A rover's electronics box needs its rear end closed by a wall that stands on the floor between side walls 452.2 mm apart and is welded to all three; the floor turns up into them with a 2 mm inner radius. Measured from the floor's top and the centreline (left positive), the wall passes four M5 mast screws at 155 and 195 mm, 56 and 98 mm up, into a stiff plate welded behind it that starts 140 mm out, and holds a main switch in a 22.3 mm hole at −190 mm, 68 mm up, with a 44 mm square body inside. The lid's 45° rear skirt comes off from outside by three M4 screws at 0 and ±170 mm, 128 mm up and 13 mm ahead of the wall's outer face; the 1.5 kg mast puts about 20 Nm on its screws in a jolt, the site is dry and dusty, and one wall is needed a year.

The wall has to close the box, pass the mast's load to the plate behind it and give the lid something to screw to. One 1.9 mm sheet of 5052-H32, cut by laser and folded once, does all three.

The top 27 mm or so leans forward at 45° to lie flat under the lid's skirt. It has three 5.4 mm holes for M4 clinch nuts, so nobody has to reach inside with a spanner. The bottom corners are cut back 3.5 mm to clear the floor's bends.

Six triangular windows with 9 mm webs save weight and let warm air out. They stay between +140 and −155 mm, so the sheet is whole under the mast and round the switch. The price is that dust can enter.

The mast holes are 6 mm for M5 screws. The threads are in the plate behind, and the extra play takes up welding error between the two.

CAD program (CadQuery, mm):

```python
"""Rear wall. x runs left from the centreline, y to the rear and z up; the floor's top is at z = 341.9, the wall's outer face at y = 233."""

from math import pi, sqrt, tan
import cadquery as cq

SHEET = 1.9
BEND_R = 2
CLEAR = {2.5: 2.9, 3: 3.4, 4: 4.5, 5: 5.5, 6: 6.6, 8: 9}  # ISO 273 medium
CLINCH = {3: (4.2, 6.3, 1.5), 4: (5.4, 7.9, 2), 5: (6.4, 8.7, 2)}  # shank, body, height
FLOOR, SHELF, ROOF, BODY_HALF, BODY_REAR = 340, 445, 497, 228, 233
ROOF_REAR = 196
LID_SKIRT = 34
TRUSS_WEB = 9
STOP_HOLE = 22.3
LID_SCREWS = (-170, 0, 170)
MAST_SCREWS = [(x, z) for x in (155, 195) for z in (398, 440)]
SWITCH_AT = (-190, BODY_REAR, 410)


def window(plane, corners, reach, web=TRUSS_WEB, r=2.5):
    """A cutter for a truss window with round corners, half a web inside its field."""
    return (
        cq.Workplane(plane)
        .polyline(corners)
        .close()
        .offset2D(-web / 2 - r, "intersection")
        .offset2D(r, "arc")
        .extrude(reach, both=True)
    )


def truss(x0, x1, low, high, fields):
    """Triangular fields, point up and point down in turn, with a half one at each end."""
    nodes = [(x0 + (x1 - x0) * k / fields, high if k % 2 else low) for k in range(fields + 1)]
    nodes = [(x0, high), *nodes, (x1, low if fields % 2 else high)]
    return [nodes[k:k + 3] for k in range(fields + 1)]


def holes(plane, places, d, depth):
    """Cutters for holes; each goes down from its place on the plane."""
    return cq.Workplane(plane).pushPoints(places).circle(d / 2).extrude(-depth)


EAVES = ROOF_REAR + ROOF - SHEET / 2  # y + z along the middle of the lid's skirt
LID_Y = ROOF_REAR + LID_SKIRT - 9
LID_FACE = cq.Plane((0, LID_Y, EAVES - LID_Y), (1, 0, 0), (0, 1, 1))
REAR_FACE = cq.Plane((0, BODY_REAR, 0), (-1, 0, 0), (0, 1, 0))  # its x runs against the part's

y, eaves = BODY_REAR - SHEET / 2, EAVES - SHEET * sqrt(2)
bend = eaves - y
half = SHEET / 2
miter = half * tan(pi / 8)
slant = half / sqrt(2)

# the folded sheet
wall = (
    cq.Workplane("YZ")
    .polyline([
        (y + half, FLOOR + SHEET),
        (y + half, bend + miter),
        (y - 19 + slant, bend + 19 + slant),
        (y - 19 - slant, bend + 19 - slant),
        (y - half, bend - miter),
        (y - half, FLOOR + SHEET),
    ])
    .close()
    .extrude(BODY_HALF - SHEET, both=True)
)
wall = wall.edges(cq.selectors.NearestToPointSelector((0, y + half, bend + miter))).fillet(BEND_R + SHEET)
wall = wall.edges(cq.selectors.NearestToPointSelector((0, y - half, bend - miter))).fillet(BEND_R)

for side in (-1, 1):  # clear of the floor's bends
    wall = wall.cut(
        cq.Workplane("XY")
        .box(5, 5, 5)
        .rotate((0, 0, 0), (0, 1, 0), 45)
        .translate((side * (BODY_HALF - SHEET), y, FLOOR + SHEET))
    )

for corners in truss(-140, 155, FLOOR + 8, SHELF, 5):
    wall = wall.cut(window(REAR_FACE, corners, 3))

lid_holes = cq.Workplane(LID_FACE).workplane(offset=-SHEET / 2).plane
wall = wall.cut(holes(lid_holes, [(x, 0) for x in LID_SCREWS], CLINCH[4][0], SHEET))
wall = wall.cut(holes(REAR_FACE, [(-x, z) for x, z in MAST_SCREWS], CLEAR[5] + 0.5, SHEET))
wall = wall.cut(holes(REAR_FACE, [(-SWITCH_AT[0], SWITCH_AT[2])], STOP_HOLE, SHEET))

result = wall
```
